- Job: hold the two side walls of a robot's open-topped hull at their spacing.
- The walls are 4 mm aluminium sheet with 332 mm between their inner faces. Each has a 9 mm hole on one common cross line, the datum.
- An M8 x 20 bolt comes through each wall from outside.
- Cables pass 15 mm above the datum line, and actuators swing 24 mm from it.
- The part goes in after the walls are welded, from above. Ledges 20 mm wide run along the inside of both walls, 19 mm above the datum line. The only way past them is a 19 mm gap in their length, centred 93 mm ahead of the line; from there the part slides back beneath them.
- Load: about 600 N of push or pull, the side force of three wheels when the robot skids sideways.
- 25 a year; dry, inside the hull.

Since the walls are already welded when this goes in, it must drop between them. I make it 331.6 mm long, 0.4 mm under the gap, and the bolts draw the walls on to its ends.

Round 6061 bar needs only facing and tapping at both ends in the lathe. A diameter of 16 mm leaves 4 mm of wall round an M8 thread, passes the 19 mm gap in the ledges and keeps 7 mm clear of the cables. The load is nothing to it: 600 N on the 151 mm² round the thread is 4 MPa.

The bolts reach 16 mm past the wall, so the threads are 18 mm deep and the bolts clamp before they bottom. It stays bare, as it lives in the dry.

The part in CadQuery (millimetres):

```python
"""Tie rod."""

import cadquery as cq

HULL_X = 170
PLATE = 4
INSIDE_X = HULL_X - PLATE
TIE_L = 2 * INSIDE_X - 0.4

# M8 tapped hole, blind
TAP_D = 8
TAP_DEPTH = 18
PITCH = 1.25
DRILL_D = 6.8
DRILL_DEPTH = TAP_DEPTH + 2 * PITCH

end = TIE_L / 2
tie_rod_hole = (
    cq.Workplane("XZ")
    .polyline([
        (0, end),
        (TAP_D / 2, end),
        (TAP_D / 2, end - TAP_DEPTH),
        (DRILL_D / 2, end - TAP_DEPTH),
        (DRILL_D / 2, end - DRILL_DEPTH),
        (0, end - DRILL_DEPTH - 0.3 * DRILL_D),
    ])
    .close()
    .revolve(360, (0, 0), (0, 1))
)

result = (
    cq.Workplane("XY")
    .circle(8)
    .extrude(TIE_L / 2, both=True)
    .cut(tie_rod_hole)
    .cut(tie_rod_hole.mirror("XY"))
)
```
